At the tip of each quadcopter arm a motor stands on an aluminium disc, and this piece is the outer half of the cup that holds the disc's rim. From the motor's axis and the arm's underside, the disc is 39 mm across and lies between 6 and 9 mm up, with a notch 5 mm wide and 2.5 deep at its outermost point; the arm's half of the cup ends 0.3 mm short of the axis, and two M3 screws along the arm join the halves at ±24 mm across and 7.7 up. The motor's fixed base is 34 mm across above the disc, its spinning bell, 44.4 mm across, starts 16 mm up, and the motor lifts 16 N and twists with 0.35 N m at −20 to 45 °C; 600 are needed a year.

The clamp has to grip a round disc and keep it from turning. A groove 2 mm deep takes the rim, and a key 4.7 mm wide left standing in the groove fills the notch. The motor's 0.35 N m puts 19 N on that key, just over 1 MPa across its root, so friction isn't needed.

This half also stops 0.3 mm short of the axis. The 0.6 mm gap between the halves lets the screws close on the disc before the plastic meets. The bore of 35 mm clears the motor's base by 0.5 mm all round, and the cup is 15.2 mm high, 0.8 mm under the bell.

I print it flat and solid in ABS, so the strands run round the cup in the direction that the clamping pulls. Supports hold up the lip of the groove. Each ear has a flat seat for a washer, which spreads the screw's load.

The model, in build123d:

```python
"""Motor clamp."""

from build123d import *

M3_CLEAR = 3.4
WASHER_D = 7
ARM_H = 16
CUP_R, CUP_H, CUP_BORE, CUP_GAP = 23, 15.2, 17.5, 0.6
EAR_T, EAR_TIP, EAR_SEAT, EAR_Z, EAR_ROUND = 24, 28.4, 4.2, 7.7, 4
MOUNT_R = 19.5
MOUNT_Z = 6
MOUNT_T = 3
MOUNT_KEY = 5
MOUNT_PLAY = 0.25  # in the height of the groove, which grips the rim
CUT = Mode.SUBTRACT


def block(x, y, z, mode=Mode.ADD, corner=0):
    """A box between the given limits, with its upright edges rounded."""
    with BuildSketch(Plane.XY.offset(min(z))) as plan:
        with Locations((sum(x) / 2, sum(y) / 2)):
            size = abs(x[1] - x[0]), abs(y[1] - y[0])
            RectangleRounded(*size, corner) if corner else Rectangle(*size)
    extrude(plan.sketch, abs(z[1] - z[0]), mode=mode)


def rounds(points, d, span, mode=Mode.ADD, plane=Plane.XY):
    """Bosses or holes at points of a plane, between two heights above it."""
    with BuildSketch(plane.offset(min(span))) as plan:
        with Locations(*points):
            Circle(d / 2)
    extrude(plan.sketch, abs(span[1] - span[0]), dir=plane.z_dir, mode=mode)


def prism(points, span, mode=Mode.ADD, plane=Plane.XY, corner=0):
    """A polygon on a plane, drawn out between two heights above it."""
    with BuildSketch(plane.offset(min(span))) as plan:
        Polygon(*points, align=None)
        if corner:
            fillet(plan.vertices(), corner)
    extrude(plan.sketch, abs(span[1] - span[0]), dir=plane.z_dir, mode=mode)


def turned(points, mode=Mode.ADD, at=Location()):
    """A profile of radii and heights, revolved about z."""
    with BuildSketch(Plane.XZ) as profile:
        Polygon(*points, align=None)
    revolve(profile.sketch.moved(at), Axis.Z.located(at), mode=mode)


def about(size, middle=0):
    return middle - size / 2, middle + size / 2


def both_sides(half):
    return half + [(-x, y) for x, y in reversed(half) if x]


EARS = [(side * EAR_T, EAR_Z) for side in (1, -1)]


def cup_seat():
    """Bore and screw holes of the cup, and the groove that grips the motor mount, with a key left standing in it."""
    with BuildPart() as seat:
        rounds([(0, 0)], 2 * MOUNT_R, (MOUNT_Z, MOUNT_Z + MOUNT_T + MOUNT_PLAY))
        block((0, CUP_R), about(MOUNT_KEY - 0.3), (0, ARM_H), CUT)
        rounds([(0, 0)], 2 * CUP_BORE, (0, ARM_H))
        rounds(EARS, M3_CLEAR, about(2 * EAR_SEAT), plane=Plane.YZ)
        rounds([(0, 0)], 2 * CUP_R + 0.4, (CUP_H, ARM_H))
        turned([(0, 0), (CUP_R - 2.4, 0), (CUP_R - 2.4, 1.2), (CUP_BORE - 0.1, 4.4), (0, 4.4)])
    return seat.part


def half_cup(way):
    """The arm's half of the cup (-1) or the outer half (1), with its two ears."""
    with BuildPart() as cup:
        prism(both_sides([(EAR_SEAT, -EAR_TIP), (14.7, -17.3), (14.7, 17.3), (EAR_SEAT, EAR_TIP)]), (0, CUP_H), corner=EAR_ROUND / 2)
        prism(both_sides([(CUP_R - 0.5, 0), (EAR_TIP, EAR_Z - 2.2), (EAR_TIP, EAR_Z + 2.2), (CUP_R - 0.5, CUP_H)]), about(60), Mode.INTERSECT, Plane.YZ, EAR_ROUND)
        rounds([(0, 0)], 2 * CUP_R, (0, CUP_H))
        block((way * CUP_GAP / 2, way * 40), about(80), (0, CUP_H), Mode.INTERSECT)
    return cup.part


cup, seat = half_cup(1), cup_seat()
with BuildPart() as clamp:
    add(cup)
    add(seat, mode=CUT)
    rounds(EARS, WASHER_D + 0.4, (EAR_SEAT, CUP_R), CUT, Plane.YZ)

result = clamp.part
```
